In the nose of a mower's outer shell is an opening through which the dock's charging arm enters; it needs a lining that guides the arm in and hides the raw edge. The datum is the front of the chassis behind it, at the height of the opening's sill. The shell's bowed skin lies about 28 mm ahead; its radius is about 330 mm, and it leans back by about 5°. In the middle of the chassis's front, from 8 mm above the sill upward, a wedge 16 mm wide stands 7 mm ahead of the datum to centre the arm. The opening is 106 mm wide at the sill and 140 mm wide 48 mm higher, with 14 mm corners below and no edge above. The shell can move back by 10 mm, and the lining mustn't strike the chassis. Two screw bosses of the shell end 40 mm above the sill, 77 mm to each side and 4 mm behind the datum; their screws come from below. The arm rubs along it at every docking, in all weathers. 30,000 a year.

The arm may arrive a little off line, so the lining is a funnel: a U-shaped trough whose inside closes from front to back by 1 to 1.8 mm a side, and by 2.5 mm at the middle of its floor. The outside follows the opening with a few tenths of play. The wall thus grows from little more than 1 mm at the front edge of the floor's middle, and 2 to 3 mm at that of the sides, to nearly 4 mm at the back, where the arm is finally guided.

Its front is cut to the nose's curve, so it lies flush. Its back ends 10 mm ahead of the chassis, which is just what the shell's travel needs. The wedge then enters the open trough, nearly 4 mm clear of its floor.

Behind the skin a flange 1.8 mm thick on each side closes the view past the edge. From it an ear, 2.8 mm thick, runs back under each boss and takes the screw.

It is moulded in PC-ABS, tough against the rubbing arm. The funnel gives the core its draft toward the front; slides form the ears.

The part in build123d (millimetres):

```python
"""Slot liner. X runs to the rear and Z up; the brief's datum lies at x = -437, y = 0, z = 147."""

import math
from build123d import *

DECK = 2.8
SLOT_TOP, SLOT_FOOT, SLOT_Z, SLOT_BACK = 70, 53, 147, -446  # the charging slot: half widths, sill and depth
LINER_SCREWS = [(-433, 77, 187), (-433, -77, 187)]
MID = (3.5, 13, 2.8, 3.9, 7.4)


def tan(degrees):
    return math.tan(math.radians(degrees))


LINER_FRONT, LINER_TOP, LINER_FLARE = -468, 192, 4


def section(corners, inset=0.0, z=0.0):
    """A sketch at height z: a polygon with round corners, moved inward by inset."""
    p = [Vector(c[0], c[1], z) for c in corners]
    hand = math.copysign(1, sum(a.X * b.Y - b.X * a.Y for a, b in zip(p, p[1:] + p[:1])))
    edges, ends = [], []
    for k, corner in enumerate(corners):
        a, b = (p[k] - p[k - 1]).normalized(), (p[(k + 1) % len(p)] - p[k]).normalized()
        at = p[k] + Vector(-a.Y - b.Y, a.X + b.X) * (hand * inset / (1 + a.dot(b)))
        r = max(corner[2] - inset * hand * math.copysign(1, a.cross(b).Z), 0.3) if len(corner) > 2 and corner[2] else 0
        half_turn = math.acos(a.dot(b)) / 2
        ends.append((at - a * r * math.tan(half_turn), at + (b - a).normalized() * r * (1 / math.cos(half_turn) - 1), at + b * r * math.tan(half_turn)))
    for (start, mid, end), following in zip(ends, ends[1:] + ends[:1]):
        if (end - start).length:
            edges.append(Edge.make_three_point_arc(start, mid, end))
        edges.append(Edge.make_line(end, following[0]))
    return Face(Wire(edges))


def prism(corners, z0, z1, inset=0.0, draft=1.0):
    """A sketch extruded from z0 to z1, narrowing by its draft on the way."""
    if not draft:
        return Solid.extrude(section(corners, inset, z0), (0, 0, z1 - z0))
    return Solid.make_loft([section(corners, inset, z0).outer_wire(), section(corners, inset + abs(z1 - z0) * tan(draft), z1).outer_wire()], True)


def peg(d, z0, z1, draft=0.0):
    """A round boss or hole that is d across at z0 and narrows toward z1."""
    plane, high = Plane((0, 0, z0), (1, 0, 0), (0, 0, z1 - z0)), abs(z1 - z0)
    return Solid.make_cone(d / 2, d / 2 - high * tan(draft), high, plane) if draft else Solid.make_cylinder(d / 2, high, plane)


def cut(*tools):
    add(tools, mode=Mode.SUBTRACT)


def keep(tool):
    add(tool, mode=Mode.INTERSECT)


def slot(inset, front, back):
    """The charging slot's outline (y, z), run along x. It is open at the top."""
    lean = (SLOT_TOP - SLOT_FOOT) / 48
    corners = [(-SLOT_FOOT, SLOT_Z, 14), (SLOT_FOOT, SLOT_Z, 14), (SLOT_FOOT + 70 * lean, SLOT_Z + 70), (-SLOT_FOOT - 70 * lean, SLOT_Z + 70)]
    return Plane.YZ * Solid.make_loft([section(corners, i, x).outer_wire() for i, x in zip(inset, (front, back))], True)


with BuildPart() as liner:
    add(slot((0.6, 0.3), LINER_FRONT, SLOT_BACK - 1))
    keep(Pos(-464.5 + 330, 0) * peg(660, SLOT_Z, LINER_TOP, 5))  # flush with the bowed nose
    cut(slot((1.2, LINER_FLARE + 0.3), LINER_FRONT, SLOT_BACK))
    for x, y, z in LINER_SCREWS:
        side = math.copysign(1, y)
        add(Plane.YZ * prism([(side * 55, SLOT_Z + 12), (side * 71, z - 12), (side * 71, z), (side * 64, z)], SLOT_BACK - 1,
            SLOT_BACK - 2.8, draft=0))  # the flange behind the shell's skin
        add(prism([(SLOT_BACK - 2, side * 63.2), (x + 5, side * 66, 4), (x + 5, y + side * 5, 4), (x - 6, y + side * 5, 3), (SLOT_BACK - 2, side * 70.5)], z - DECK,
            z, draft=0))
        cut(Pos(x, y) * peg(MID[3], z - 5, z + 1))

result = liner.part
```
